Arms and legs of our drone are 16 mm carbon tubes that mustn't be drilled. Please design the piece that holds them. Datum is the tube's axis. Flat plates lie 14 mm above and below it, with M3 holes 11.5 mm to either side of the axis; at the motors there is only the upper plate, and a speed controller hangs by M3 screws from the same places below. The tube must slide in by hand after the plates are on, and then be locked or freed with one hex key from one side. The worst place is a leg in a one-footed landing: 655 N across the tube and 66 N along it for each piece. The closest neighbours on a tube are 16 mm apart, centre to centre. Dust and damp are normal. The yearly need is 400.

With 400 a year and no holes allowed in the tube, a one-piece slit ring is the simplest answer: a flat outline, laser-cut from 6 mm 6061 plate. It is a 24 mm ring between two posts, 28 mm high, that fill the gap between the plates.

The bore is reamed to 16.03 mm, since a laser edge isn't true enough. The tube slides in, past a 0.3 mm lead-in, and one M3 screw through the upper jaw draws the 1 mm slit shut. Holding 66 N at a friction of 0.15 takes 440 N of grip, which an M3 screw gives easily. Across the tube, 655 N over 16 × 6 mm is 7 MPa, gentle on carbon. In the damp, carbon makes bare aluminium corrode, so the clamp is anodised once it is reamed and tapped. A coat of 0.01 mm, half of it grown outward, takes 0.01 mm off the bore and leaves the tube 0.02 mm of play.

The posts are 6 mm wide, which leaves 1.5 mm beside an M3 thread. The solid post is tapped 10 mm deep from both ends. In the slit post the lower jaw's thread takes the pinch screw from above and a plate screw from below.

The part in CadQuery (millimetres):

```python
"""Tube clamp. It lies flat: the tube's axis is z, and the upper plate and the pinch screw's head are toward +y."""

import cadquery as cq

M3_HOLE = 3.2
M3_CORE = 2.5
EDGE = 0.3  # lead-in chamfers and broken edges
CLAMP_SPAN = 28  # between the plates
CLAMP_L, CLAMP_POST, CLAMP_RING_D, CLAMP_CORNER = 29, 6, 24, 1
CLAMP_T = 6
CLAMP_BORE, CLAMP_SLIT, CLAMP_THREAD = 16.03, 1, 10  # the tube slides in until one screw draws the slit shut
CLAMP_PITCH = 23
CLAMP_FACE = CLAMP_SPAN / 2


def clamp_outline(bore, width):
    """A ring between two screw posts, slit through the one at +x."""
    return (
        cq.Workplane("XY", origin=(0, 0, -width / 2))
        .circle(CLAMP_RING_D / 2)
        .extrude(width)
        .rarray(CLAMP_L - CLAMP_POST, 1, 2, 1)
        .rect(CLAMP_POST, CLAMP_SPAN)
        .extrude(width)
        .edges("|Z")
        .filter(lambda e: CLAMP_SLIT < abs(e.Center().y) < CLAMP_FACE - CLAMP_CORNER)
        .fillet(CLAMP_CORNER)
        .cut(cq.Workplane("XY").circle(bore / 2).extrude(width, both=True))
        .cut(cq.Workplane("XY").box(CLAMP_L, CLAMP_SLIT, width, centered=(False, True, True)))
    )


width = CLAMP_T

ring = clamp_outline(CLAMP_BORE, width).cut(
    cq.Workplane(obj=cq.Solid.makeCone(CLAMP_BORE / 2, CLAMP_BORE / 2 + EDGE, EDGE, cq.Vector(0, 0, width / 2 - EDGE)))
)
for side in (1, -1):  # tapped M3, but for the jaw under the pinch screw's head
    face = cq.Plane(origin=(0, side * CLAMP_FACE, 0), xDir=(1, 0, 0), normal=(0, side, 0))
    ring = (
        ring.copyWorkplane(cq.Workplane(face))
        .pushPoints([(CLAMP_PITCH / 2, 0)])
        .hole(M3_HOLE if side > 0 else 3, CLAMP_FACE)
        .pushPoints([(-CLAMP_PITCH / 2, 0)])
        .hole(3, CLAMP_THREAD)
        .pushPoints([(-CLAMP_PITCH / 2, 0)])
        .hole(M3_CORE, CLAMP_FACE)
    )

result = ring
```
